While a draw-out breaker is between its three positions, this lever must keep the trip shaft turned, so that the contacts can't be closed. From its pivot, an 8 mm sleeve with 3.2 mm between shoulder and washer, a cam in the same plane turns 50 mm to the rear and 12 mm below; the cam's rim has 30 mm radius, and its notches seat a 5 mm radius centred 24.6 mm to the rear and 30.3 mm below. The 4 mm trip pin rests 61 mm forward and 64 mm up, and must rise 5.7 mm on a 14 mm arm whose axis is 47 mm forward, against up to 36 N. A fixed boss of 28 mm diameter stands 4 mm forward and 24 mm up, and a return spring is anchored 18 mm to the rear and 30 mm up. Indoor use, 3,000 a year.

One flat lever can follow the cam and lift the pin, since both lie in its plane. When the 5 mm nose climbs from a notch to the rim, the lever turns 5.4° and raises the pin by the required 5.7 mm.

Neither arm can be straight. A direct arm to the nose would strike the rim beside the notch, so it runs to a heel 10 mm farther from the cam, and the nose stands out from there. A direct arm to the pin would cross the boss, so this one passes below it and then turns up.

The pad under the pin is 9 mm wide, because the pin slides about 5 mm along it during the lift. At rest 0.3 mm of air lets the trip shaft return fully. A post in a 4 mm hole, 16 mm behind the pivot, takes the spring that pulls the nose into the notches.

At full lift the pin bears 66 mm forward of the pivot, measured along the pad, so on the rim the nose carries only 36 × 66 / 39 = 61 N. Zinc-plated S235, 3 mm thick, is ample, and laser cutting makes this outline without a die.

The part in build123d (millimetres):

```python
"""Interlock lever, in the breaker's axes: y runs to the rear and z up, and the pivot is at y = 34, z = 102."""

import math
from functools import cache
from build123d import *

def spot(centre, radius, angle):
    """The point at that radius and angle from the centre."""
    return centre[0] + radius * math.cos(math.radians(angle)), centre[1] + radius * math.sin(math.radians(angle))


def heading(start, end):
    return math.degrees(math.atan2(end[1] - start[1], end[0] - start[0]))


def meet(a, reach_a, b, reach_b, side):
    """Where two links from a and b are pinned together, left (1) or right (-1) of the line between them."""
    span = math.dist(a, b)
    return spot(a, reach_a, heading(a, b) + side * math.degrees(math.acos((reach_a**2 + span**2 - reach_b**2) / (2 * reach_a * span))))


def swung(point, angle, about=(0, 0)):
    return spot(about, math.dist(about, point), heading(about, point) + angle)


O = (0, 0)
PIN_D = 8
POST_D = 4
CAM_SHAFT = (30, 126)
LATCH_SHAFT = (36, 228)
TRIP_SHAFT = (-13, 166)
CLOSE_SHAFT = (-13, 221)
RATCHET_TEETH = 37
FIRST_TOOTH = -40
TOOTH = 360 / RATCHET_TEETH
LOST_MOTION = 3.5
PAWL_PIVOT, PAWL_POST = spot(O, 44, -32), (2, 17)  # the pivot, with the tooth's face at 0 degrees
DRIVE_PAWL_AT, HOLD_PAWL_AT, DRIVE_PAWL_LIFT = FIRST_TOOTH - LOST_MOTION, FIRST_TOOTH + 10 * TOOTH, 3.6
DRIVE_PAWL = spot(CAM_SHAFT, math.hypot(*PAWL_PIVOT), heading(O, PAWL_PIVOT) + DRIVE_PAWL_AT)
HOLD_PAWL = spot(CAM_SHAFT, math.hypot(*PAWL_PIVOT), heading(O, PAWL_PIVOT) + HOLD_PAWL_AT)
RELEASE_SWING = 24
RELEASE_ARM = 14
RETURN_POSTS = {
    "trip": (spot(TRIP_SHAFT, RELEASE_ARM, 0), 90),
    "close": (spot(CLOSE_SHAFT, RELEASE_ARM, 0), 75),
    "prop": (spot(LATCH_SHAFT, 45, 251), -17),
    "drive pawl": (spot(DRIVE_PAWL, math.hypot(*PAWL_POST), heading(O, PAWL_POST) + DRIVE_PAWL_AT - DRIVE_PAWL_LIFT), 164),
    "hold pawl": (spot(HOLD_PAWL, math.hypot(*PAWL_POST), heading(O, PAWL_POST) + HOLD_PAWL_AT), 166),
}
POST = {name: post for name, (post, _) in RETURN_POSTS.items()}
POST |= {"latch": spot(LATCH_SHAFT, 20, 15), "catch": (-28, 205)}
POST["ready"] = spot(LATCH_SHAFT, 13, 95)
RACK_SHAFT = (84, 90)
ROCKER_T = 3
INTERLOCK_PIVOT = (34, 102)
INTERLOCK_CAM_R = 30
NOSE_R = 5
TRIP_PIN = spot(TRIP_SHAFT, RELEASE_ARM, 180)
TRIP_PIN_UP = swung(TRIP_PIN, -RELEASE_SWING, TRIP_SHAFT)
INTERLOCK_IDLE = 0.3  # between its pad and the trip pin
INTERLOCK_SWING = 180 - math.degrees(math.asin((TRIP_PIN[1] - INTERLOCK_IDLE - INTERLOCK_PIVOT[1]) / math.dist(INTERLOCK_PIVOT, TRIP_PIN_UP))) - heading(INTERLOCK_PIVOT, TRIP_PIN_UP)
INTERLOCK_NOSE = swung(meet(INTERLOCK_PIVOT, 39, RACK_SHAFT, INTERLOCK_CAM_R + NOSE_R, -1), INTERLOCK_SWING, INTERLOCK_PIVOT)
GUARD_PIVOT = (66, 80)
GUARD_TAB = (-24.5, 51)
GUARD_ELBOW = (-12, GUARD_TAB[1])
GUARD_WAY = heading(GUARD_PIVOT, GUARD_ELBOW)
POST |= {"interlock": (50, 104), "guard": spot(GUARD_PIVOT, 45, GUARD_WAY), "inhibit": (8.5, 175)}


def rect(u0, u1, v0, v1, r=0):
    with BuildSketch() as sketch:
        with Locations(((u0 + u1) / 2, (v0 + v1) / 2)):
            if r:
                RectangleRounded(abs(u1 - u0), abs(v1 - v0), r)
            else:
                Rectangle(abs(u1 - u0), abs(v1 - v0))
    return sketch.sketch


def discs(diameter, *centres):
    with BuildSketch() as sketch:
        with Locations(*centres):
            Circle(diameter / 2)
    return sketch.sketch


def lobe(a, radius_a, b, radius_b):
    """Two circles and their tangents: a lever, a link or a slot."""
    way, spread = heading(a, b), math.degrees(math.acos((radius_a - radius_b) / math.dist(a, b)))
    with BuildSketch() as sketch:
        with BuildLine():
            far = ThreePointArc(*[spot(b, radius_b, way + k) for k in (-spread, 0, spread)])
            near = ThreePointArc(*[spot(a, radius_a, way + k) for k in (spread, 180, -spread)])
            Line(far @ 1, near @ 0)
            Line(near @ 1, far @ 0)
        make_face()
    return sketch.sketch


def prism(axis, start, end, *sketches, draft=0):
    """The sketches extruded along x (drawn in y, z), y (x, z) or z (x, y); with draft they shrink toward the end."""
    plane, sense = {"x": (Plane.YZ, 1), "y": (Plane.XZ, -1), "z": (Plane.XY, 1)}[axis]
    way, solids = (end - start) * sense, []
    for face in [face for sketch in sketches for face in sketch.faces()]:
        solid = Solid.extrude_taper(face, (0, 0, abs(way)), draft) if draft else Solid.extrude(face, (0, 0, way))
        solids.append(solid if solid.center().Z * way > 0 else solid.mirror(Plane.XY))
    return [plane.offset(sense * start).location * solid for solid in solids]


def pad(axis, start, end, *sketches, draft=0):
    add(prism(axis, start, end, *sketches, draft=draft))


def cut(axis, start, end, *sketches, draft=0):
    add(prism(axis, start, end, *sketches, draft=draft), mode=Mode.SUBTRACT)


@cache
def make_interlock_lever():
    (y, z), heel, knee = TRIP_PIN, spot(INTERLOCK_NOSE, 10, heading(RACK_SHAFT, INTERLOCK_NOSE)), (-8, 104)
    top = z - POST_D / 2 - INTERLOCK_IDLE
    with BuildPart() as lever:  # between the three positions it holds the trip shaft turned
        pad("x", 0, ROCKER_T, lobe(INTERLOCK_PIVOT, 9, heel, 6) + lobe(heel, 6, INTERLOCK_NOSE, NOSE_R) + lobe(INTERLOCK_PIVOT, 9, POST["interlock"], 4.5) + lobe(INTERLOCK_PIVOT, 9, knee, 7))
        pad("x", 0, ROCKER_T, lobe(knee, 7, (y - 2, top - 16), 4) + rect(y - 6.5, y + 2.5, top - 19, top, 1))
        cut("x", 0, ROCKER_T, discs(PIN_D + 0.2, INTERLOCK_PIVOT), discs(POST_D, POST["interlock"]))
    return lever.part


result = make_interlock_lever()
```
